- Holds a gearmotor upright in a clear desk machine. Stall torque is 0.25 N m, and it vibrates.
- Datum: output shaft; x toward the front, z up.
- Gearmotor: case 40.4 x 20, from x -30.3 to 10.1 and z ±10, passing through the plate. Its ears take M2.5 screws at x -34.85 and 14.65, z ±5, with flanges 5.5 across against the plate.
- Its leads are soldered on beforehand, and it must go in without threading them.
- Floor, top face at z -24, 3 thick: slots 10.4 x 3.4 at x -34.5 and 5.5.
- End wall, inner face at x -49.5, 3 thick: slots 10.4 high at z -15 and 5. An M2.5 x 10 screw comes through it at z -5; its nut is held in the plate.
- Lid underside: z 28.
- One per machine, 1,000 machines a year.

At stall the ears see a couple of only 0.25 N m / 49.5 mm = 5 N, so 3 mm acrylic is enough, and clear sheet keeps the gearmotor in view. It is laser-cut like any flat panel.

The main choice is the window. A closed one would mean threading the soldered leads through, so mine is open at the top: 40.9 wide, its lower edge 10.25 below the shaft, with 1 mm chamfers at the mouth. The lower corners have a 1.5 radius, because a sharp corner in acrylic starts cracks. Below the window 13.75 mm of plate remains to tie the two sides together.

The plate is 70 long and 38 high, which leaves 5.85 from the centres of the front ear holes to its end. Two tabs go into the floor and two into the end wall, where a T-slot holds the nut. The four ear holes are 2.7.

The part in build123d (millimetres):

```python
"""Motor plate, flat on z = 0, with y up.

The origin is the middle of its 70 x 38 outline, so the output shaft is at x 14.5, y 5.
SHAFT_X and PLATE_X count from the machine's middle, heights from the underside of the floor.
"""

from build123d import *

T = 3  # acrylic sheet
LENGTH = 135
TUB = 41  # height of the plate's top
WALL = TUB - T
WALL_Z = T + WALL / 2
NUT = {2.5: (5, 2)}  # across flats, height
SCREW = 2.5
SCREW_HOLE = 2.7
PLAY = 0.2  # on each side of a tab, and in all for a nut in its pocket
TAB, TAB_PITCH = 10, 20
LEAD_IN = 0.5  # chamfer on the corners of every tab
SLOT_DEPTH, NUT_DEPTH = 8.5, 3.5  # from the mating edge to the slot's end, and to the nut
SHAFT_X, SHAFT_Z = -15, 27
PLATE_L = 70  # from the end wall's inner face
PLATE_X = T - LENGTH / 2 + PLATE_L / 2
PLATE_TABS = (-20, 20)  # floor tabs, from its middle
WINDOW_PLAY = 0.5  # round the gearmotor. The window is open at the top, so that it goes in with its leads on
CASE_L = 40.4
CASE_W = 20
CASE_X = 10.1 - CASE_L / 2  # the case's middle
EAR_PITCH = (49.5, 10)
EAR_HOLES = [(CASE_X + i * EAR_PITCH[0] / 2, j * EAR_PITCH[1] / 2) for i in (-1, 1) for j in (-1, 1)]


def edge(side, across, up):
    """The middle of one side of a rectangle that is centred on the origin."""
    x, y, turn = {"top": (0, up / 2, 0), "left": (-across / 2, 0, 90), "bottom": (0, -up / 2, 180), "right": (across / 2, 0, -90)}[side]
    return Location((x, y, 0), (0, 0, turn))


def tab(width=TAB):
    with BuildSketch() as feature:
        Rectangle(width, T, align=(Align.CENTER, Align.MIN))
        chamfer(feature.vertices().group_by(Axis.Y)[-1], LEAD_IN)
    return feature.sketch


def tabs(width=TAB, pitch=TAB_PITCH):
    with BuildSketch() as feature:
        with GridLocations(pitch, 0, 2, 1):
            add(tab(width))
    return feature.sketch


def t_slot():
    flats, height = NUT[SCREW]
    with BuildSketch() as feature:
        Rectangle(SCREW_HOLE, SLOT_DEPTH, align=(Align.CENTER, Align.MAX))
        with Locations((0, -NUT_DEPTH)):
            Rectangle(flats + PLAY, height + PLAY, align=(Align.CENTER, Align.MAX))
    return feature.sketch


window = CASE_L + WINDOW_PLAY
with BuildPart() as plate:
    with BuildSketch() as outline:
        Rectangle(PLATE_L, WALL)
        with Locations((SHAFT_X - PLATE_X, SHAFT_Z - WALL_Z)):
            with Locations((CASE_X, -(CASE_W + WINDOW_PLAY) / 2)):
                RectangleRounded(window, WALL, T / 2, align=(Align.CENTER, Align.MIN), mode=Mode.SUBTRACT)  # standard servo window
            with Locations(*EAR_HOLES):
                Circle(SCREW_HOLE / 2, mode=Mode.SUBTRACT)
        chamfer(outline.vertices().group_by(Axis.Y)[-1].sort_by(Axis.X)[1:3], 2 * LEAD_IN)  # its mouth
        with Locations(edge("left", PLATE_L, WALL)):
            add(tabs())
            add(t_slot(), mode=Mode.SUBTRACT)
        with Locations(*[Pos(x, 0) * edge("bottom", PLATE_L, WALL) for x in PLATE_TABS]):
            add(tab())
    extrude(amount=T)

result = plate.part
```
